We need the floor of a benchtop vacuum oven, 600 a year. It carries the whole oven, 252 N, plus 50 N of load. Measure x from the centreline, y back from the cabinet's front, z up from the underside.

- Rubber feet: x ±150, y 40 and 290.
- Chamber legs with M4 threads: x ±131, y 138 and 226. They are welded, so allow 1.5 mm error in depth.
- Case, 327.6 mm wide inside, lowered over the floor from y 16 to 400. It has 4.8 mm holes at y 60, 185 and 310, z 18. Its bezel, of 1.2 mm sheet with upright edges rounded to 12 mm outside, reaches down round the floor's front from y 0 to 16.
- Control strip standing at the front, with 3.2 mm screw holes at x ±118, y 25.
- Back panel, starting at z 30.5.
- Snap-in cord bush (14 mm, 12.6 over flats, for 1.5 mm sheet) and fuse holder (12.7 mm, 12 over flats), facing rearward at x -149 and -131, z 17.
- Two M4 earth studs, welded upright on the floor at x -85, y 385 and x 95, y 60. The case is earthed through its screws.

Cooling air enters from below, and wires need tying down.

The floor must carry about 300 N between feet 250 mm apart and locate everything above it. I fold it from 1.5 mm DC01, which also suits the cord bush, and powder coat it. The earth studs, separate parts that the program leaves out, are welded on before coating. They and the spots round the case's screw holes are masked, so that the coat does not break the earth.

**Rims.** The sides and back turn up 30 mm. With half the load at mid-span, one side rim alone sees 151 x 250 / 4 = 9,440 N·mm. Over 1.5 x 30² / 6 = 225 mm³ that is 42 MPa. The side rims stand 327 mm apart outside, so the case slides over with 0.3 mm each side. The rear rim gives cord and fuse an upright face.

**Front.** There is no rim here. A flat tongue runs forward to y 3, under the control strip.

**Holes.** The chamber's slots are 7.5 x 4.8 mm, so an M4 screw can shift 1.75 mm either way in depth. Holes of 3.2 mm take 4.2 mm tapping screws for feet and case. Twenty-two slots, 30 x 2 mm, let air in, and pairs of small slots take cable ties.

The part in build123d (millimetres):

```python
"""Base."""

from build123d import *

WIDTH = 330
DEPTH = 400
EDGE_R = 12
BEZEL_D = 16
SHEET, BASE_T, BASE_RIM = 1.2, 1.5, 30
INNER_X = WIDTH / 2 - SHEET - 0.3  # base and back panel, with room for coat and bends
FEET = [(x, y) for x in (-150, 150) for y in (40, 290)]
BASE_SCREWS = [(y, 18) for y in (60, 185, 310)]  # depth and height on each side, well ahead of the cord
STRIP_SCREWS = [(x, 25) for x in (-118, 118)]
TIES = [(0, 105), (0, 135), (-30, 265), (-75, 250), (-75, 100)]
CORD_X, HOLDER_X, CORD_Z = -149, -131, 17
SUPPORT_Y = (122, 210)
HOOP = 243
LEG_W = 18
LEG_SCREW = 16
LEG_X = (HOOP + 1 + LEG_W) / 2
CUT = Mode.SUBTRACT


def bent(corners, t=SHEET, radius=None):
    """Section of a folded sheet. The metal lies left of the corners; the inside radius is one thickness."""
    with BuildSketch() as section:
        with BuildLine():
            FilletPolyline(*corners, radius=radius or 2 * t)
            offset(amount=t, side=Side.LEFT)
        make_face()
    return section.sketch


def channel(half, web, tips, t=SHEET, radius=None):
    """Section of a U: half its outside width, and the heights of its web's outside and of its tips."""
    x = half if tips < web else -half
    return bent([(x, tips), (x, web), (-x, web), (-x, tips)], t, radius)


half = INNER_X - 2 * BASE_T - 0.5
with BuildPart() as base:
    with BuildSketch(Plane.XZ.offset(4 - DEPTH)):
        add(channel(INNER_X, 0, BASE_RIM, BASE_T))
    extrude(amount=DEPTH - 4 - BEZEL_D)
    with BuildSketch(Plane.YZ):
        add(bent([(BEZEL_D, 0), (DEPTH, 0), (DEPTH, BASE_RIM)], BASE_T))
    extrude(amount=half, both=True)
    with BuildSketch(), Locations((0, BEZEL_D)):
        RectangleRounded(2 * half, 2 * (BEZEL_D - 3), EDGE_R - 3)  # tongue inside the bezel, under the control strip
    extrude(amount=BASE_T)
    with Locations(Plane.YZ), Locations(*BASE_SCREWS):
        Hole(1.6)
    with Locations(*FEET):
        Hole(1.6)
    with Locations(*STRIP_SCREWS):
        Hole(2.4)
    with BuildSketch():
        with Locations(*[(x, y + LEG_SCREW) for x in (-LEG_X, LEG_X) for y in SUPPORT_Y]):
            SlotOverall(7.5, 4.8, rotation=90)  # for the welded chamber's feet
        with Locations(*TIES), GridLocations(8, 1, 2, 1):
            Rectangle(3, 6)
        with Locations((0, 200), (0, 365)), GridLocations(8, 1, 11, 1):
            SlotOverall(30, 2, rotation=90)  # vents, under no terminal
    extrude(amount=BASE_T, mode=CUT)
    for x, d, flats in ((CORD_X, 14, 12.6), (HOLDER_X, 12.7, 12)):  # strain relief bush, fuse holder
        with BuildSketch(Plane.XZ.offset(-DEPTH)), Locations((x, CORD_Z)):
            Circle(d / 2)
            Rectangle(d, flats, mode=Mode.INTERSECT)
        extrude(amount=BASE_T, mode=CUT)

result = base.part
```
